- Job: hold the thrust bearings of a ball screw against the front of a pipe robot's body plate.
- Datum: the plate's face and the screw's axis.
- Three bearings, 12 x 32 x 10 each, stand in a row; the front 17 mm of the row lie ahead of the datum, the rest in the plate. A shoulder ring, 18 mm across and 1 mm thick, turns in front of them, then the 16 mm screw.
- The screw pulls the bearings' outer rings forward with up to 12.7 kN.
- The plate offers three M6 threads on a 44 mm circle, at 90, 210 and 330°.
- A stop tube, 22 mm outside, 18 inside and 320 long, must be held on the axis with its front end 342 mm ahead of the datum. The screw's nut runs against it.
- A conduit passes 30 mm from the axis.
- Wet; 20 a year.

Everything here is round and on one axis, so I turn it from 6061-T6 bar and drill only the screw holes.

The 32 mm seat is 17 mm deep and ends in a lip 5 mm thick, which takes the whole pull. Shear round the lip is 12,700 / (π x 32 x 5) = 25 MPa. Behind the seat a 26 mm relief, 1.5 mm deep, keeps the lip off the inner ring and its shoulder ring.

The flange is 56 mm across. That leaves 2.7 mm of metal on either side of the 6.6 mm screw holes and 2 mm to the conduit. It is 22 mm thick, so the tube's rear end lands where its length asks.

A nose, 30 mm across and 8 mm long, holds the tube in a 22.1 mm socket. The 18 mm bore behind it gives the tube a shoulder to push on and clears the screw. The socket alone is a loose fit, so the tube is bonded in with retaining compound while it is pressed square on that shoulder. Left dry, 0.1 mm of play over 8 mm would let its front end swing 0.1 x 320 / 8 = 4 mm, and it clears the screw by only 1 mm. The nose is also slim enough for the three screw heads to sit beside it.

The part in CadQuery (millimetres):

```python
"""Thrust housing."""

import math
import cadquery as cq

LEAD = 0.5
THRUST_SHIM = (18, 12, 1)  # a DIN 988 ring on the thread's end gives the thrust bearings a whole shoulder
THRUST_D, THRUST_L, THRUST_LIP, THRUST_PCD, THRUST_CLEAR = 56, 22, 5, 44, 26
THRUST_NOSE = (30, 8)
STOP_TUBE_D = 22
STOP_TUBE_WALL = 2
B7201 = (12, 32, 10)
CLEARANCE = {2: 2.4, 3: 3.4, 4: 4.5, 5: 5.5, 6: 6.6, 8: 9}


def polar(r, angle):
    return r * math.cos(math.radians(angle)), r * math.sin(math.radians(angle))


ARM_WAYS = (90, -30, 210)
THRUST_SCREWS = [polar(THRUST_PCD / 2, way) for way in ARM_WAYS]


def seat(body, face, d, depth, lead=LEAD):
    """A bore with a lead-in."""
    body = body.faces(face).workplane().hole(d, depth)
    return body.faces(face).edges(cq.selectors.RadiusNthSelector(0)).chamfer(lead)


STOP_TUBE_BORE = STOP_TUBE_D - 2 * STOP_TUBE_WALL

nose = (
    cq.Workplane("XY", origin=(0, 0, THRUST_L))
    .circle(THRUST_NOSE[0] / 2)
    .extrude(THRUST_NOSE[1])
    .faces(">Z")
    .edges()
    .chamfer(1)
)
housing = (
    cq.Workplane("XY")
    .circle(THRUST_D / 2)
    .extrude(THRUST_L)
    .edges("%CIRCLE")
    .chamfer(1)
    .union(nose)
)

housing = seat(housing, "<Z", B7201[1], THRUST_L - THRUST_LIP)
housing = (
    housing.faces("<Z")
    .workplane()
    .hole(THRUST_CLEAR, THRUST_L - THRUST_LIP + THRUST_SHIM[2] + LEAD)  # clears the inner ring and its shim
    .faces("<Z")
    .workplane()
    .hole(STOP_TUBE_BORE, THRUST_L)
)
housing = seat(housing, ">Z", STOP_TUBE_D + 0.1, THRUST_NOSE[1])
housing = (
    housing.copyWorkplane(cq.Workplane("XY"))
    .pushPoints(THRUST_SCREWS)
    .circle(CLEARANCE[6] / 2)
    .cutBlind(THRUST_L)
)

result = housing
```
